Design the box that holds 22.7 kg of contents in a rack drawer: three rows of 125 mm wide disc cases abreast with two thin dividers, or loose gear.

Datum: back face of the drawer's front sheet, midline, underside of the housing.

- Housing walls stand 215.5 each side of the midline. A ball slide in each gap needs 12.7 to 13.5, and is riveted on with 4 mm rivets 40.1 and 328.1 back, 25 up. Slides reach 48 up.
- The front sheet is 428 wide and reaches 165 up. It is spot welded to this part, also by a lap that reaches 14.1 back, with its upper face 9 up. M4 studs come through it at ±209, 58 and 148 up, and take nuts behind this part.
- Room ends 383 back and 169 up.
- A cable grommet for a 50.8 hole in thin sheet goes in the back, 100 up, with a tie above it.

Quantity: 4,000 a year.

One blank of 0.91 mm steel makes floor, sides and back. The grommet is made for thin sheet, which also keeps the moving mass down. It is laser cut, folded, spot welded and powder coated.

Inside it is 403 mm wide, which leaves 13.1 mm for each slide before coating. Three 125 mm cases then have 28 mm over for dividers and finger room. It is 370 mm deep.

The thin walls get their stiffness from rims: 12.5 mm outward along the sides, 10 mm backward at the back, whose tip is 380 mm from the datum. Flanges of 12.5 mm at the front edges of the sides take the front sheet's welds and the four studs, through 5 mm holes.

At each rear corner, two 25 mm tabs fold round onto the outside of the sides for spot welding. They sit above the slides. Reliefs at the lower corners keep the meeting bends apart.

The model, in FreeCAD:

```python
"""Tray. y runs back from the front sheet's front face, 1.9 in front of the brief's datum; x = 0 is the midline, z = 0 the housing's underside."""

import math

import FreeCAD as App
import Part
from FreeCAD import Vector

STOUT = 1.9
LIGHT, LIGHT_R = 0.91, 0.9  # 20 gauge
LIGHT_BEND = LIGHT + LIGHT_R
RELIEF, TIP_R = 1.6, 1
CLOSE_HOLE = 4.3
SLIDE_GRID = 32  # hole pitch of stock ball slides
TIE_SLOT, TIE_PITCH, TIE_RISE = (6, 2.5), 10, 14  # two slots for a cable tie over the grommet
TRAY_W, TRAY_D, TRAY_BOTTOM, TRAY_TOP = 403, 370, 9, 165  # 368 deep to the grommet's lip
TRAY_X, TRAY_BACK, TRAY_H = TRAY_W / 2 + LIGHT, STOUT + TRAY_D + LIGHT, TRAY_TOP - TRAY_BOTTOM
RIM, BACK_RIM = 12.5, 10  # flanges at the top and the front
CORNER = LIGHT_BEND + RELIEF  # relief where two bends meet
BACK_W = 2 * (TRAY_X - LIGHT_R)
TAB_L, TAB_H, TAB_R, TAB_Z = 25, 25, 3, (95, 143)  # rear corner tabs
GROMMET_HOLE, GROMMET_Z = 50.8, 100
FRONT_W = TRAY_W + 2 * RIM
FACE_GAP = 2  # from the front sheet's front face back to the housing's front when shut, so that the slides' bumpers end the stroke
SIDE_STUDS = [(x, z) for x in (-209, 209) for z in (58, 148)]
STUD_HOLE = 5
SLIDE_Y, SLIDE_Z = 5, 25  # clear of the housing's bottom flanges
INNER_HOLES = [35 + n * SLIDE_GRID for n in (0, 9)]
RIVETS = [FACE_GAP + SLIDE_Y + y for y in INNER_HOLES]
BACKWARD = Vector(0, 1, 0)


def bent_section(points, thickness=LIGHT, radius=LIGHT_R):
    """Section of a bent sheet along its middle line, with square bends."""
    half = thickness / 2
    first_way = (points[1] - points[0]).normalize()
    normal = first_way.cross(points[2] - points[1]).normalize()
    at = points[0] - normal.cross(first_way) * half
    edges = []
    # up one face of the sheet, and back down the other
    for run in (points, points[::-1]):
        ways = [(b - a).normalize() for a, b in zip(run, run[1:])]
        normals = [normal.cross(way) for way in ways]
        first, last = run[0] + normals[0] * half, run[-1] + normals[-1] * half
        edges.append(Part.LineSegment(at, first).toShape())
        at = first
        for i, point in enumerate(run[1:-1]):
            bend_r = radius + half - half * ways[i].cross(ways[i + 1]).dot(normal)
            corner = point + (normals[i] + normals[i + 1]) * half
            enter, leave = corner - ways[i] * bend_r, corner + ways[i + 1] * bend_r
            middle = corner + (ways[i + 1] - ways[i]) * (bend_r * (1 - math.sqrt(0.5)))
            edges.append(Part.LineSegment(at, enter).toShape())
            edges.append(Part.Arc(enter, middle, leave).toShape())
            at = leave
        edges.append(Part.LineSegment(at, last).toShape())
        at = last
    return Part.Face(Part.Wire(edges))


def flange(corner, root, leg, length, width, thickness=LIGHT, radius=LIGHT_R, tip=TIP_R):
    """A square bend with its leg. From the middle of the outside corner, root points into the sheet and leg along the flange."""
    middle = thickness / 2
    across = root.cross(leg)
    origin = corner - across * (width / 2)
    path = [(radius + thickness + 1, middle), (middle, middle), (middle, length)]
    section = bent_section([origin + root * a + leg * b for a, b in path], thickness, radius)
    bend = section.extrude(across * width)
    tip_edges = [
        edge
        for edge in bend.Edges
        if abs((edge.CenterOfMass - corner).dot(leg) - length) < 1e-4 and abs(edge.Length - thickness) < 1e-4
    ]
    return bend.makeFillet(tip, tip_edges)


def tie_slots(edge):
    """A pair of slots for a cable tie, over an opening's upper edge."""
    length, width = TIE_SLOT
    r, straight = width / 2, (length - width) / 2
    slots = []
    for x in (-TIE_PITCH / 2, TIE_PITCH / 2):
        low, high = edge + TIE_RISE - straight, edge + TIE_RISE + straight
        outline = Part.Wire([
            Part.LineSegment(Vector(x + r, 0, low), Vector(x + r, 0, high)).toShape(),
            Part.Arc(Vector(x + r, 0, high), Vector(x, 0, high + r), Vector(x - r, 0, high)).toShape(),
            Part.LineSegment(Vector(x - r, 0, high), Vector(x - r, 0, low)).toShape(),
            Part.Arc(Vector(x - r, 0, low), Vector(x, 0, low - r), Vector(x + r, 0, low)).toShape(),
        ])
        slots.append(Part.Face(outline).extrude(BACKWARD * TRAY_BACK))
    return slots


x, low, high = TRAY_X - LIGHT / 2, TRAY_BOTTOM + LIGHT / 2, TRAY_TOP - LIGHT / 2
start, end, back = STOUT + LIGHT_BEND, TRAY_BACK - LIGHT_BEND, TRAY_BACK - LIGHT / 2

tray = bent_section([
    Vector(-FRONT_W / 2, start, high),
    Vector(-x, start, high),
    Vector(-x, start, low),
    Vector(x, start, low),
    Vector(x, start, high),
    Vector(FRONT_W / 2, start, high),
]).extrude(BACKWARD * (end - start))
rear = bent_section([
    Vector(-BACK_W / 2, end - RELIEF, low),
    Vector(-BACK_W / 2, back, low),
    Vector(-BACK_W / 2, back, high),
    Vector(-BACK_W / 2, TRAY_BACK - LIGHT + BACK_RIM, high),
]).extrude(Vector(BACK_W, 0, 0))
reliefs = [
    Part.makeBox(
        2 * CORNER, 2 * CORNER, 2 * CORNER,
        Vector(side * TRAY_X - CORNER, TRAY_BACK - CORNER, TRAY_BOTTOM - CORNER),
    )
    for side in (-1, 1)
]
tray = tray.fuse(rear).cut(reliefs)

flanges = []
for side in (-1, 1):
    flanges.append(
        flange(
            Vector(side * TRAY_W / 2, STOUT, TRAY_BOTTOM + TRAY_H / 2),
            BACKWARD, Vector(side, 0, 0), RIM, TRAY_H - 2 * CORNER,
        )
    )
    for z in TAB_Z:  # spot welded to the sides
        flanges.append(
            flange(
                Vector(side * (TRAY_X + LIGHT), TRAY_BACK, z),
                Vector(-side, 0, 0), Vector(0, -1, 0), TAB_L, TAB_H, tip=TAB_R,
            )
        )
tray = tray.multiFuse(flanges)

rivet_holes = [
    Part.makeCylinder(CLOSE_HOLE / 2, 2 * TRAY_X, Vector(-TRAY_X, y, SLIDE_Z), Vector(1, 0, 0)) for y in RIVETS
]
stud_holes = [Part.makeCylinder(STUD_HOLE / 2, TRAY_BACK, Vector(x, 0, z), BACKWARD) for x, z in SIDE_STUDS]
grommet_hole = Part.makeCylinder(GROMMET_HOLE / 2, TRAY_BACK, Vector(0, 0, GROMMET_Z), BACKWARD)
tray = (
    tray.cut(rivet_holes)
    .cut(stud_holes)
    .cut(grommet_hole)
    .cut(tie_slots(GROMMET_Z + GROMMET_HOLE / 2))
)

result = tray.removeSplitter()
Part.show(result)
```
